This pin joins the lever of a farm jack to the link that it drives, and both swing on it at every stroke. Seen along the pin from its middle, the link's two cheeks, 4 mm thick, lie from 8 to 12 mm out on each side. The lever's two cheeks, 6 mm thick, lie from 18.7 to 24.7 mm out. All four have 14 mm holes. The thrust is 26 kN, shared by both sides. The pin goes in from the rear, and is held in front by a standard M12 washer, of 13 mm bore and 2.5 mm thickness, and a 3.2 mm split pin. It works in rain and mud. With one pin in each jack, 20,000 are wanted yearly.

The lever's cheeks stand well outside the link's, so the pin works in bending more than in shear. Each side carries 13 kN over 11.7 mm between the middles of the cheeks, which is 152 N·m. On a 13.8 mm shank that gives 590 MPa. The pin is therefore boron steel 23MnB4, hardened to 35 HRC, and as thick as the 14 mm holes allow with 0.2 mm of play.

The washer's 13 mm bore would not pass that shank, so the tail steps down to 11.8 mm. The step starts 0.7 mm inside the front cheek's outer face and ends 1.1 mm beyond it, so nearly the whole cheek bears on the thick part. The split pin's hole is placed to leave 0.9 mm of end play.

A low round head, 22 mm across and 4.5 mm high, is easily cold headed, which suits this volume. The cross hole is drilled before hardening. After zinc plating the pin is baked, since hard steel can turn brittle from plating.

CAD program (FreeCAD, mm):

```python
"""Upper link pin.

z = 0 is under the head, at the rear cheek's outer face, and the tail points to -z.
The middle between the cheeks is at z = -24.7.
"""

import math

import FreeCAD as App
import Part
from FreeCAD import Vector

FORK_GAUGE = (6, 5)
PLAY = 0.7
LARGE_FACE = 18
FORK_IN = LARGE_FACE + PLAY
LINK_PIN_D, LINK_TAIL = 11.8, 5
SPLIT_HOLE = 3.2
LINK_SHANK = 13.8
LINK_HEAD = (22, 4.5)
LINK_END_PLAY = 0.9
WASHER_12 = (13, 24, 2.5)
FORK_OUT = FORK_IN + FORK_GAUGE[0]


def split_hole_depth(half_width):
    """From under the head of a link pin to its cross hole."""
    return 2 * half_width + WASHER_12[2] + LINK_END_PLAY + SPLIT_HOLE / 2


def quarter(x, z, radius, start, turn):
    """Quarter arc in the XZ plane about (x, z), from the start angle."""
    points = []
    for angle in (start, start + turn / 2, start + turn):
        a = math.radians(angle)
        points.append(Vector(x + radius * math.cos(a), 0, z + radius * math.sin(a)))
    return Part.Arc(*points).toShape()


half_width = FORK_OUT
shank = LINK_SHANK
r, head, tip = LINK_PIN_D / 2, LINK_HEAD[0] / 2, -split_hole_depth(half_width) - LINK_TAIL

stem = Part.makePolygon([
    Vector(0, 0, LINK_HEAD[1]),
    Vector(0, 0, tip),
    Vector(r - 0.6, 0, tip),
    Vector(r, 0, tip + 1),
    Vector(r, 0, -2 * half_width - 1.1),
    Vector(shank / 2, 0, 0.7 - 2 * half_width),  # thicker where it bears
    Vector(shank / 2, 0, -0.2),
])
profile = Part.Wire(stem.Edges + [
    quarter(shank / 2 + 0.2, -0.2, 0.2, 180, -90),
    Part.makeLine(Vector(shank / 2 + 0.2, 0, 0), Vector(head - 0.5, 0, 0)),
    quarter(head - 0.5, 0.5, 0.5, -90, 90),
    Part.makeLine(Vector(head, 0, 0.5), Vector(head, 0, LINK_HEAD[1] - 1)),
    quarter(head - 1, LINK_HEAD[1] - 1, 1, 0, 90),
    Part.makeLine(Vector(head - 1, 0, LINK_HEAD[1]), Vector(0, 0, LINK_HEAD[1])),
])
pin = Part.Face(profile).revolve(Vector(0, 0, 0), Vector(0, 0, 1), 360)

split_hole = [
    Part.makeCylinder(
        SPLIT_HOLE / 2, LINK_PIN_D, Vector(0, 0, -split_hole_depth(half_width)), Vector(side, 0, 0)
    )
    for side in (1, -1)
]

result = pin.cut(split_hole)
Part.show(result)
```
